Please design the upright pipe that takes all the robot's water, 80 L/s, from the water box up to the main valve.

Heights are from the ground, and everything is centred on one vertical axis. The pipe stands on the flat top of the water box at 365.1 mm. The box is a square stainless tube, 127 mm wide with 12.7 mm outside corner radii. Above, it meets the underside of a stainless DN100 flange at 512.65 mm. Both ends must be tight.

Running pressure is 12 bar, proof pressure 16 bar. The jet's recoil, 3.6 kN sideways, acts at 915 mm. The deck will help in practice, but assume that the pipe carries it alone. The water may be dirty or carry foam concentrate. We build 40 robots a year, each with one riser.

A straight length of stock tube does the job, sawn square at both ends: 512.65 - 365.1 = 147.55 mm. It is 304, like the box and the flange, so it welds to both and stands dirty water and foam.

The flat on the box is 127 - 2 × 12.7 = 101.6 mm wide. A 101.6 mm tube is the largest that stands wholly on it, without a saddle cut. With a 4.76 mm wall the bore is 92.1 mm, and 80 L/s runs at 12 m/s.

The recoil sets the wall, not the pressure. At the foot the moment is 3.6 kN × 550 mm = 1,980 N m. The section modulus is 33,500 mm³, so bending reaches 59 MPa. At 16 bar the hoop stress is only 1.6 × 92.1 / 9.52 = 15 MPa. Both lie far below the steel's yield of about 205 MPa, which leaves room for the welds.

The model, in build123d:

```python
"""Riser. Its foot is at z = 0, which lies 365.1 above the ground."""

from build123d import *

PLATE = 6.35
FLOOR_Z = 200
CROSS = (101.6, 50.8)
CROSS_Z = FLOOR_Z + PLATE + CROSS[1]
DECK_Z = 648
PIPE_D = 88.9
WATER_Z = CROSS_Z + PIPE_D / 2
WATER_BOX = 127
RISER_D, RISER_WALL = 101.6, 4.76
RISER_FLANGE = 22
VALVE_LENGTH = 52
SPOOL = (156, 55)
VALVE_Z = DECK_Z - PLATE - SPOOL[1] - VALVE_LENGTH / 2
LOW = (Align.CENTER, Align.CENTER, Align.MIN)
CUT = Mode.SUBTRACT


def tube(d, wall, length):
    """Sawn round tube or bar, standing on z = 0."""
    Cylinder(d / 2, length, align=LOW)
    if wall:
        Cylinder(d / 2 - wall, length, align=LOW, mode=CUT)


with BuildPart() as part:
    tube(RISER_D, RISER_WALL, VALVE_Z - VALVE_LENGTH / 2 - RISER_FLANGE - WATER_Z - WATER_BOX / 2)

result = part.part
```
